- Brings the light of a status lamp up to a slot in a drone's top shell, and keeps the power button next to it from dropping into the body.
- Datum: the circuit board's top face, under the slot's centre. The lamp sits here and is less than 1.4 mm high.
- Slot: 13 x 1.4 mm, lengthwise, crossed by three bars of 3.6 x 1.4 mm at 4.6 mm pitch. The shell's inner seat is at 16.1 mm height and its outer face at about 17.7 mm.
- Button axis: 19.5 mm ahead of the slot's centre. Its flange is 11.2 mm across with its underside at 14.2 mm, and sinks 0.25 mm in use. Its stem is 2.4 mm thick.
- A shell pin 7.2 mm behind the button's axis ends at 13.9 mm.
- The button goes in first, from below. No tools or glue at this station.
- Yearly need: 300,000.

One clear moulding can do both jobs, which saves a separate retainer. Polycarbonate carries the light and stands being pressed in.

The head copies the slot and its bars, 0.02 mm larger all round, so it holds by a light press. It is 1.5 mm high and ends just under the shell's surface. A flange 1.1 mm thick stops it against the seat. From there a round light guide runs down, tapering to 2 mm, and ends 1.4 mm above the board. If the press ever loosens, the guide lands on the lamp or board before the 1.5 mm head has left its slot.

A tongue 5.6 mm wide and 1.1 mm thick runs forward under the button. Its top is at 13.6 mm, 0.6 mm below the flange, so it doesn't touch during a 0.25 mm press and clears the shell's pin by 0.3 mm. A 3.2 mm hole lets the stem through.

The part in CadQuery (millimetres):

```python
"""Status window. The brief's datum, on the board's top face under the slot's centre, is at (0, 2, 31.8) here; z points up and -y ahead."""

import math
import cadquery as cq

RIB = 1.1  # ribs, lips and small plates
DRAFT = 0.7
BUTTON_Y = -17.5
BUTTON_D = 9.2
SLOT_Y, SLOT_L, SLOT_W, SLOT_BAR, SLOT_PITCH, SLOT_Z = 2, 13, 1.4, (3.6, 1.4), 4.6, 49.5
BOARD_Z = 31
BOARD_T = 0.8
KEEPER_Z = 45.4


def slot_prism(z, height, more=0):
    """The status lamp's slot with its three cross bars."""
    plane = cq.Workplane("XY", origin=(0, SLOT_Y, z))
    bars = (
        plane.rarray(1, SLOT_PITCH, 1, 3)
        .rect(SLOT_BAR[0] + 2 * more, SLOT_BAR[1] + 2 * more)
        .extrude(height)
        .edges("|Z")
        .fillet(0.4)
    )
    slot = cq.Workplane("XY", origin=(0, SLOT_Y, z)).slot2D(SLOT_L + 2 * more, SLOT_W + 2 * more, 90).extrude(height)
    return slot.union(bars)


# flange, and the keeper under the power button's flange, which holds the button in the shell
flange_y0, flange_y1 = SLOT_Y - 7.4, SLOT_Y + 7.4
flange_z0, flange_z1 = SLOT_Z - 2.7, SLOT_Z - 1.6
keeper_y0 = BUTTON_Y - BUTTON_D / 2 - 1
part = (
    cq.Workplane("YZ")
    .polyline(
        [
            (keeper_y0, KEEPER_Z - RIB),
            (flange_y0 + RIB, KEEPER_Z - RIB),
            (flange_y0 + RIB, flange_z0),
            (flange_y1, flange_z0),
            (flange_y1, flange_z1),
            (flange_y0, flange_z1),
            (flange_y0, KEEPER_Z),
            (keeper_y0, KEEPER_Z),
        ]
    )
    .close()
    .extrude(2.8, both=True)
)
part = part.cut(cq.Workplane("XY", origin=(0, BUTTON_Y, KEEPER_Z - RIB)).circle(3.2 / 2).extrude(RIB))

part = part.union(slot_prism(flange_z1, 1.5, 0.02))

# the light guide, which ends so near the lamp that the window cannot leave its slot
guide_z = BOARD_Z + BOARD_T + 1.4
guide_h = flange_z0 - guide_z
guide = cq.Solid.makeCone(
    1, 1 + guide_h * math.tan(math.radians(DRAFT)), guide_h, cq.Vector(0, SLOT_Y, guide_z), cq.Vector(0, 0, 1)
)
part = part.union(cq.Workplane(obj=guide))

result = part
```
